Spray of slurry, pH 2 to 11, runs down the left side of a polisher's chamber, and this liner must cover the cabinet's hood there and lead the liquid into the basin. Measured inward from the hood's inner face and up from the basin's rim, the basin's wall stands at 64 to 72 mm and must stay untouched, and the ceiling's edge ends at 6.1 mm, at a height of 547 mm, with a foam strip 6 mm thick and 20 mm high to be squeezed between it and the liner up to 560 mm. Measured back from the front post, a partition's flange begins at 665 mm, also 6.1 mm from the hood and with 6 mm foam, and a flashing drips at 677 mm, 34 mm above the rim; the partition itself stands at 701 mm. Yearly need: 30.

The liner takes spray and leads it over the basin's rim without touching it. It is laser cut and folded from 1.9 mm stainless 304 and welded to the hood. That thickness leaves 6.1 − 1.9 = 4.2 mm for the 6 mm foam, a squeeze of 30%.

The upright sheet is 549 mm high and 686 mm long. Its top reaches 560 mm above the rim, so the ceiling's foam is backed over its whole height. At the rear it laps the partition's flange by 21 mm.

The foot reaches 76 mm in and falls 9 mm. It ends 4 mm inside the basin's wall and 2 mm above its rim, so liquid drips into the basin, which can still move.

A 12 mm lip closes the foot's rear end from 8 mm inward, behind the line where the flashing drips, so what drips there does not run off toward the partition. A 2 mm relief parts its fold from the main bend.

In the corner beside the hood, the first 8 mm have no lip, and the relief is a notch 4.8 mm deep through the foot. Left open, both would let splashes fall outside the basin, so silicone sealant fills them, 6 mm deep from the rear end and up to the lip's top. It is a neutral-curing grade, which stands the slurry and does not attack the hood's steel as it cures. It goes in after the hood is welded and painted, and before it is hung, against tape across the liner's flush rear end and under the notch.

CAD program (OpenSCAD, mm):

```openscad
// Left liner.
// x runs forward from the middle of its length, 344 mm behind the front post; the rear end is at -x.
// y runs inward from the hood's inner face, and z up from 11 mm above the basin's rim.

$fn = 96;

SKIN = 1.9;
DECK_Z = 926;
SEAM = 1;
RELIEF = 2;
BASIN_H = 174;
LINER_YS = [-444, 242];
LINER_LIP_H = 12;
LINER_LIP_IN = 8;
LINER_LIP_W = 10;
LINER_TOP = 1660;
RIM_Z = DECK_Z + BASIN_H;
LINER_Z = RIM_Z + 11;

length = LINER_YS[1] - LINER_YS[0];
upstand = LINER_TOP - LINER_Z;
reach = 76;
fall = 9;
end = length / 2;
run = norm([reach, fall]);

function left(v) = [-v[1], v[0]];

function arc(centre, r, from, to, steps = ceil($fn / 4)) =
    [for (i = [0 : steps])
        let (angle = from + (to - from) * i / steps)
        centre + r * [cos(angle), sin(angle)]];

// Sheet that lies to the left of a path with one left bend; the bend has an inside radius of t.
module folded(path, t) {
    a = (path[1] - path[0]) / norm(path[1] - path[0]);
    b = (path[2] - path[1]) / norm(path[2] - path[1]);
    centre = path[1] + left(a + b) * 2 * t / (1 + a * b);
    from = atan2(a[1], a[0]) - 90;
    to = atan2(b[1], b[0]) - 90;
    polygon(concat(
        [path[0]],
        arc(centre, 2 * t, from, to),
        [path[2], path[2] + left(b) * t],
        arc(centre, t, to, from),
        [path[0] + left(a) * t]
    ));
}

module flashing() {
    translate([-end, 0, 0])
        rotate([90, 0, 90])
            linear_extrude(length)
                folded([[0, upstand], [0, 0], [reach, -fall]], SKIN);
}

module slope() {
    rotate([-atan2(fall, reach), 0, 0]) children();
}

module relief() {
    y = LINER_LIP_IN - RELIEF;
    translate([-length, y, -1])
        cube([length - end + 2 * SKIN + SEAM, 2 * run - y, 2 * SKIN + 1]);
}

module lip() {
    translate([0, run, 0])
        rotate([90, 0, 0])
            linear_extrude(run - LINER_LIP_IN)
                folded([[-end, LINER_LIP_H], [-end, 0], [LINER_LIP_W - end, 0]], SKIN);
}

// It lines the hood from the ceiling down, and its foot leads over the basin's rim.
// A lip at one end of the foot lies under the rear flashing.
// Silicone sealant, not drawn, fills the relief and the gap between lip and upright, up to the lip's top.
module liner() {
    difference() {
        flashing();
        slope() relief();
    }
    slope() lip();
}

liner();
```
